Design the fixed arm that holds a fraction collector's nozzle above the tubes. It also houses a small glass cylinder that stores liquid between tubes.

- Datum: the centre of the post's top face, x toward the nozzle.
- Post: 50 x 44 mm. M6 threads at x = ±16 mm. Two locating pins at y = ±16.5 mm stand 6 mm high: one round, 4.00 mm, one diamond, 3.97 mm. Leads leave the post's side 20 mm below the top and must be covered.
- Nozzle guide: a 27.9 mm spigot, 20 mm long, at x = 244; its flange seats 51 mm below the datum. Play from the pins: at most 0.5 mm.
- Cylinder: along x, 25 mm below the datum. Its 18 mm neck, with cap and collar, clamps a wall exactly 5 mm thick with its outer face at x = 194. Behind it the drive is 36 mm across as far back as x = 132 and 22 mm as far as x = 114; from there a rod, a guide and a yoke, together 10 mm wide, reach back to x = 45. It all goes in from below.
- The piston must be visible from both sides near x = 172.
- A 1 mm sheet cover closes the body's underside from x = 33 to 140. One M3 screw holds it, at x = 75, y = 18.
- Salty splashes. 400 a year.

A long hollow body with a thick nose suits a sand casting in A356 on one core; 400 a year don't justify a die. Only the locating faces, the windows and the holes are machined.

The body is 50 mm wide with 4 mm walls. It is open below, so the cylinder and its drive go in from there. At the post it widens to a 62 mm hub that drops over the post's end and covers the leads. The hub's 8 mm roof takes the screws and pins. The body's core runs on into the hub, so both stop at the same height, 56 mm above the lower edge, and the roof lies flat on the post. With a 5 mm roof on the body, its core would reach 1 mm higher: forward of x = 1 the hub's roof would be only 7 mm thick and, but for a narrow strip along each side, stand 1 mm clear of the post, and the front screw would bend it. The body's own roof is therefore 6 mm thick. With 4.02 mm pin holes, the play at 244 mm is (0.010 + 0.025) / 33 x 244 = 0.26 mm either way.

The end wall is cast thicker and milled on both faces to 5 mm, because that thickness sets how tightly the cap seals. Beyond it the arm drops to a flat nose, 20 mm thick, which leaves room for the cap above. Its 28 mm bore takes the nozzle guide, and an M5 set screw in the tip holds it. Windows of 27 x 24 mm show the piston on each side.

The part in build123d (millimetres):

```python
"""Delivery arm."""

import math
from functools import cache
from build123d import *

CLEAR = {2.5: 2.9, 3: 3.4, 4: 4.5, 5: 5.5, 6: 6.6}  # clearance holes
LEAD_IN, DOWEL_SLIP = 0.5, 4.02  # chamfer at the mouth of a seat; hole that slips over a 4 mm pin
REACH = 244
COLUMN_Z = (112, 458)
COLUMN_PORT = 16
COLUMN_PIN = 16.5
DELIVERY_Z, DELIVERY_H, DELIVERY_W, DELIVERY_L, HUB = 402, 62, 50, 196, 62
NOSE_LIP, NOSE_BLEND = 3, 4
NOSE_UP, NOSE_DOWN, ACCU_Z, ARM_WINDOW, ARM_WINDOW_X, WINDOW_R, WINDOW_RIM = 5, 15, 31, (27, 24), 172, 9, 2.5
NECK_D = 18
ACCU_WALL = 5
RIGHT = (1, 0, 0)
UP = (0, 0, 1)
DOWN = (0, 0, -1)
CUT = Mode.SUBTRACT


def at(x=0, y=0, z=0, way=UP, turn=0):
    """A place whose own z points along way; on an upright face its own y points up."""
    across = Vector(UP).cross(Vector(way)) if abs(tuple(way)[2]) < 0.5 else Vector(RIGHT)
    return Plane((x, y, z), across, way).location * Rot(0, 0, turn)


def grid(pitch_x, pitch_y, columns, rows):
    return [((i - (columns - 1) / 2) * pitch_x, (j - (rows - 1) / 2) * pitch_y) for i in range(columns) for j in range(rows)]


def block(x0, x1, y0, y1, z0, z1, mode=Mode.ADD):
    with Locations(((x0 + x1) / 2, (y0 + y1) / 2, (z0 + z1) / 2)):
        Box(abs(x1 - x0), abs(y1 - y0), abs(z1 - z0), mode=mode)


def boss(d, z0, z1, points=((0, 0),), draft=0, mode=Mode.ADD):
    """Round bosses, d across at z0, that narrow toward z1 by the draft."""
    with Locations(*[at(x, y, (z0 + z1) / 2, UP if z1 > z0 else DOWN) for x, y in points]):
        if draft:
            Cone(d / 2, d / 2 - abs(z1 - z0) * math.tan(math.radians(draft)), abs(z1 - z0), mode=mode)
        else:
            Cylinder(d / 2, abs(z1 - z0), mode=mode)


def holes(d, z0, z1, points=((0, 0),), draft=0):
    boss(d, z0, z1, points, draft, CUT)


def cross_holes(d, depth, *mouths):
    """Holes sunk from places whose z points out of the piece."""
    with Locations(*mouths):
        Cylinder(d / 2, depth, align=(Align.CENTER, Align.CENTER, Align.MAX), mode=CUT)


def lead_in(d, *mouths):
    with Locations(*mouths):
        Cone(d / 2, d / 2 + LEAD_IN, LEAD_IN, align=(Align.CENTER, Align.CENTER, Align.MAX), mode=CUT)


def pad(sketch, z0, z1, draft=0, on=Plane.XY, mode=Mode.ADD):
    """A sketch drawn at z0 and extruded to z1, narrowing by the draft."""
    plane = on.offset(z0)
    faces = [f if f.normal_at().dot(plane.z_dir) * (z1 - z0) > 0 else -f for f in (plane * sketch).faces()]
    extrude(faces, amount=abs(z1 - z0), taper=draft, mode=mode)


def outline(points, r=0):
    clockwise = sum(a[0] * b[1] - a[1] * b[0] for a, b in zip(points, [*points[1:], points[0]])) < 0
    with BuildSketch(mode=Mode.PRIVATE) as sketch:
        Polygon(*(points[::-1] if clockwise else points), align=None)
        if r:
            fillet(sketch.vertices(), r)
    return sketch.sketch


def rounded(x0, x1, y0, y1, r=0):
    return outline([(x0, y0), (x1, y0), (x1, y1), (x0, y1)], r)


def slots(length, width, points, angle=0):
    with BuildSketch(mode=Mode.PRIVATE) as sketch:
        with Locations(*points):
            SlotOverall(length, width, rotation=angle)
    return sketch.sketch


COLUMN_PINS = grid(0, 2 * COLUMN_PIN, 1, 2)
ARM_COVER_BOSS = 75
COLLAR_SEAT, COLLAR_TOP = (11, 34), ACCU_Z + 13  # the inside of the end wall is milled, for its thickness sets the gasket's squeeze
COLLAR_X, WINDOW_FLARE = DELIVERY_L - 2 - ACCU_WALL, DELIVERY_W / 2 - WINDOW_RIM - 0.5


@cache
def delivery_room():
    """The sand core, with its print below the rim."""
    w = DELIVERY_W / 2
    hub, body = rounded(4 - HUB / 2, HUB / 2 - 2, 4 - HUB / 2, HUB / 2 - 4, 9), rounded(0, DELIVERY_L - 9, 4 - w, w - 4, 4)
    with BuildPart() as room:
        for plan in (hub, body):  # both end level with the post's top, so that the hub's roof lies flat on it
            pad(plan, 0, COLUMN_Z[1] - DELIVERY_Z, 1)
            pad(plan, 0, -28, 2)
        pad(rounded(ARM_COVER_BOSS - 5.5, ARM_COVER_BOSS + 5.5, w - 13, w + 5, 4), DELIVERY_H, 0, 1, mode=CUT)
    return room.part


@cache
def delivery_casting():
    """A hub over the column, a body that is open below, and a flat nose with a lip over its chin. Its own z = 0 is the body's lower edge."""
    w, end = DELIVERY_W / 2, DELIVERY_L
    nose, r = slots(REACH + w - 160, DELIVERY_W - 0.6, [((REACH + w + 160) / 2, 0)]), w - NOSE_LIP
    with BuildSketch() as under:
        with BuildLine():
            Polyline((REACH, r), (end - 8, w - 0.5), (140, w - 0.5), (140, 0.5 - w), (end - 8, 0.5 - w), (REACH, -r))
            ThreePointArc((REACH, -r), (REACH + r, 0), (REACH, r))
        make_face()
    with BuildPart() as blend:
        pad(nose, 0, NOSE_UP + NOSE_BLEND, 4)
        block(0, end - 3, -w, w, 0, DELIVERY_H, CUT)
        pad(rounded(end - 0.1, REACH + 2 * w, NOSE_UP, DELIVERY_H, NOSE_BLEND), -w, w, on=Plane.XZ, mode=CUT)
    with BuildPart() as chin:
        pad(under.sketch, 0, -NOSE_DOWN, 4)
        pad(outline([(130, 0), (160, 0), (REACH - 18, -NOSE_DOWN), (130, -NOSE_DOWN - 1)]), -w - 1, w + 1, on=Plane.XZ, mode=CUT)
    with BuildPart() as arm:
        pad(rounded(0, end, -w, w, 6), 0, DELIVERY_H, 1)
        fillet(arm.edges().group_by(Axis.Z)[-1], 4)
        pad(rounded(-HUB / 2, HUB / 2 + 2, -HUB / 2, HUB / 2, 13), 0, DELIVERY_H + 2, 1)
        pad(nose, 0, NOSE_UP, 4)
        add([blend.part, chin.part])
        add(delivery_room(), mode=CUT)
    return arm.part


(l, h), x = ARM_WINDOW, ARM_WINDOW_X
with BuildPart() as arm:
    add(delivery_casting())
    holes(28, -NOSE_DOWN, NOSE_UP, [(REACH, 0)])
    lead_in(28, at(REACH, 0, NOSE_UP))
    holes(DOWEL_SLIP, COLUMN_Z[1] - DELIVERY_Z, DELIVERY_H + 2, COLUMN_PINS)
    holes(CLEAR[6], COLUMN_Z[1] - DELIVERY_Z, DELIVERY_H + 2, grid(2 * COLUMN_PORT, 0, 2, 1))
    holes(3, 0, 8, [(ARM_COVER_BOSS, DELIVERY_W / 2 - 7)])
    pad(rounded(x - l / 2, x + l / 2, ACCU_Z - h / 2, ACCU_Z + h / 2, WINDOW_R), -HUB, HUB, on=Plane.XZ, mode=CUT)
    for side in (-1, 1):
        pad(rounded(x - l / 2 - 4, x + l / 2 + 4, ACCU_Z - h / 2 - 4, ACCU_Z + h / 2 + 4, WINDOW_R + 4), side * (WINDOW_FLARE + 4), side * WINDOW_FLARE, 45, on=Plane.XZ, mode=CUT)
    pad(rounded(COLLAR_X - COLLAR_SEAT[0], COLLAR_X, -COLLAR_SEAT[1] / 2, COLLAR_SEAT[1] / 2, 5.1), -NOSE_DOWN, COLLAR_TOP, mode=CUT)
    cross_holes(NECK_D + 0.2, 10, at(DELIVERY_L + 1, 0, ACCU_Z, RIGHT))
    block(DELIVERY_L - 2, DELIVERY_L + 1, -HUB, HUB, 10, DELIVERY_H, CUT)
    cross_holes(5, 14, at(REACH + DELIVERY_W / 2, 0, -6, RIGHT))

result = arm.part
```
